The belt of an inclined bag conveyor stretches in use and tends to wander. To correct both, each bearing of its tail drum must be movable along the side rail. Design the piece between bearing and rail.

Datum: the drum's axis at mid-travel; "behind" is away from the belt.

- Drum axis: 48.5 mm above the rail's top face. The bearing's own centre height is 36.5 mm.
- Bearing foot: 140 x 38 mm, 15 thick, with two M10 x 25 bolts 105 mm apart, driven from above.
- Rail: 50 mm wide, ending 235 mm behind the datum, with M12 threads in its top face at 105 and 170 mm behind.
- Travel: at least 35 mm in all. A jack bolt pushes on the bearing's front end.
- Belt pull: about 1 kN a bearing.
- Dusty, adjusted with common spanners. 80 a year.

The heights leave 48.5 − 36.5 = 12 mm, so the piece is a 12 mm plate. That also suits the bearing's bolts, which reach 10 mm past its foot: the M10 threads are cut in the plate itself.

It is laser-cut from S235, as wide as the bearing foot, 38 mm, and 280 long. The front end is flush with the bearing's, on which the jack bolt pushes.

Behind the bearing, two slots of 13.5 mm let the plate slide 40 mm under its M12 bolts. They lie in line, one for each thread in the rail, so the plate can't swing while it is adjusted. Pushed fully back, it ends 5 mm before the rail does.

Beside a slot 24.5 x 12 = 294 mm² remain, and 1 kN of belt pull is 3.4 MPa of tension there. The pull also acts 48.5 − 6 = 42.5 mm above the plate's middle and tips the bearing forward. Even without the rail's support under the front end, that would bend the section with 42.5 N·m at most: over 24.5 x 12² / 6 = 588 mm³ this is 72 MPa, so 76 MPa in all, a third of the 235 MPa at which S235 yields.

CAD program (build123d, mm):

```python
"""Tail slide. Carries a bearing of the tail drum along the rail, to tension and track the belt.

Y runs backward from the drum's axis at mid-travel, and Z upward from the rail's top face, 48.5 below that axis.
"""

from build123d import *

CLEAR = {3: 3.4, 5: 5.5, 6: 6.6, 8: 9, 10: 11, 12: 13.5, 16: 17.5, 20: 22}  # ISO 273 medium
PLATE = 12
UCP205 = (25, 36.5, 140, 105, 38, 10, 15, 34, 34, 36, 6)
TAKE_UP = 40
TAKE_UP_BOLTS = (105, 170)
SIDES, CUT = (-1, 1), Mode.SUBTRACT


def prism(sketch, axis, a, b, mode=Mode.ADD):
    """Extrudes a sketch from a to b along an axis. Its coordinates are (y, z) for X, (x, z) for Y and (x, y) for Z."""
    a, b = sorted((a, b))
    plane = {"X": Plane.YZ.offset(a), "Y": Plane.XZ.offset(-b), "Z": Plane.XY.offset(a)}[axis]
    extrude(plane * sketch, b - a, dir=plane.z_dir, mode=mode)


def pattern(sketch, spots):
    """Copies of a sketch that don't touch each other."""
    return Sketch([(spot if isinstance(spot, Location) else Pos(*spot)) * sketch.face() for spot in spots])


def circles(d, spots=((0, 0),)):
    with BuildSketch(mode=Mode.PRIVATE) as sketch:
        Circle(d / 2)
    return pattern(sketch.sketch, spots)


def oblong(w, h, r=0, spots=((0, 0),)):
    with BuildSketch(mode=Mode.PRIVATE) as sketch:
        RectangleRounded(w, h, r) if r else Rectangle(w, h)
    return pattern(sketch.sketch, spots)


def slots(d, travel, spots, angle=0):
    with BuildSketch(mode=Mode.PRIVATE) as sketch:
        SlotCenterToCenter(travel, d, rotation=angle)
    return pattern(sketch.sketch, spots)


def holes(d, axis, a, b, spots=((0, 0),)):
    prism(circles(d, spots), axis, a, b, CUT)


y0, y1 = -UCP205[2] / 2, TAKE_UP_BOLTS[1] + TAKE_UP
with BuildPart() as part:
    prism(oblong(UCP205[4], y1 - y0, 4, [(0, (y0 + y1) / 2)]), "Z", 0, PLATE)
    holes(UCP205[5], "Z", 0, PLATE, [(0, s * UCP205[3] / 2) for s in SIDES])
    prism(slots(CLEAR[12], TAKE_UP, [(0, y) for y in TAKE_UP_BOLTS], 90), "Z", 0, PLATE, CUT)

result = part.part
```
